- Aims a small distance sensor at the floor ahead of a moving robot, so that it stops before stairs.
- Datum: underside of the tray, midway between two 4.5 mm holes that lie 16 mm apart across the line of sight.
- Tray: 2.5 mm aluminium; its screws come from above.
- Sensor: 32 × 12 × 12 mm, 15 g, with two M3 threads 22 mm apart in its back. The middle of its back belongs about 20 mm behind the datum and 10 mm below it.
- Line of sight: 35° below level, straight ahead of the bracket. The tray's holes already carry the sideways angle.
- Neighbour: a tray rail runs about 25 mm to one side of the sensor's middle.
- Visible to seated guests. 240 a year.

A fixed fold sets the angle once and leaves nothing to slip, so I make no adjustment. The part is a 32 mm strip of 2 mm 5052-H32 aluminium, as wide as the sensor, with a single bend. The leg runs down and back, 35° from upright, so a sensor on its front face looks 35° below level.

The top flange reaches 9 mm past the screw line. It takes two M4 clinch nuts in 5.4 mm holes, 16 mm apart, since nobody can hold a loose nut under the tray while driving screws from above. Two holes also stop the bracket from turning.

Two 3.4 mm holes, 22 mm apart, take the sensor's screws from behind. The leg ends level with the sensor's lower edge. At 15 g the load is negligible, and 2 mm is enough to seat the clinch nuts. White powder coat matches the tray.

CAD program (build123d, mm):

```python
"""Sensor bracket. x is ahead and z up; the origin lies on the tray's underside, 15 behind the brief's datum."""

import math
from build123d import *

SHEET_T = 2
EYE_DIP = 35
DROP_DOWN = 10
DROP = (32, 12, 12)
DROP_PITCH = (22, 0)
DROP_SCREWS = [(15, 8), (15, -8)]
CLINCH_NUT = {3: (4.2, 6.3, 1.5), 4: (5.4, 7.9, 2), 5: (6.4, 8.7, 2)}  # hole, body and height, by thread
SIDES = (1, -1)
UP = (0, 0, 1)
AHEAD = (1, 0, 0)


def grid(pitch, centre=(0, 0)):
    """The corners of a rectangular hole pattern; two holes if one pitch is 0."""
    return list(dict.fromkeys((centre[0] + a * pitch[0] / 2, centre[1] + b * pitch[1] / 2) for a in SIDES for b in SIDES))


def facing(point, way):
    """A place whose z points that way: for a screw, from the work to its head."""
    return Plane(point, x_dir=AHEAD if abs(Vector(way).Z) > 0.9 else Vector(UP).cross(Vector(way)), z_dir=way).location


def strip(corners, t, radius=None):
    """The section of a sheet that is folded at the corners of its middle line."""
    line = [Vector(p) for p in corners]
    normals = [Vector(UP).cross((b - a).normalized()) * (t / 2) for a, b in zip(line, line[1:])]
    shifts = [normals[0], *((a + b) / (1 + a.dot(b) / a.dot(a)) for a, b in zip(normals, normals[1:])), normals[-1]]
    with BuildSketch() as sketch:
        Polygon(*(p - s for p, s in zip(line, shifts)), *[p + s for p, s in zip(line, shifts)][::-1], align=None)
        for p, shift, a, b in zip(line[1:], shifts[1:], normals, normals[1:]):
            inside = shift * math.copysign(1, a.cross(b).Z)
            fillet(sketch.vertices().sort_by_distance(p + inside)[0], radius or t)
            fillet(sketch.vertices().sort_by_distance(p - inside)[0], (radius or t) + t)
    return sketch.sketch


def eye_seat(x, down):
    """A sensor's back on its bracket; z is its line of sight."""
    return Pos(x, 0, -SHEET_T / 2) * Rot(0, EYE_DIP, 0) * facing((SHEET_T / 2, 0, -down), AHEAD)


x = 0
down = DROP_DOWN
size = DROP
pitch = DROP_PITCH
screws = DROP_SCREWS

leg, dip = down + size[1] / 2, math.radians(EYE_DIP)
with BuildPart() as bracket:
    extrude(Plane.XZ * strip([(screws[0][0] + 9, -SHEET_T / 2), (x, -SHEET_T / 2), (x - leg * math.sin(dip), -SHEET_T / 2 - leg * math.cos(dip))], SHEET_T),
            size[0] / 2, both=True)
    with Locations(*screws):
        Hole(CLINCH_NUT[4][0] / 2, SHEET_T)
    with Locations(*[eye_seat(x, down) * Pos(*p) for p in grid(pitch)]):
        Hole(1.7, SHEET_T)

result = bracket.part
```
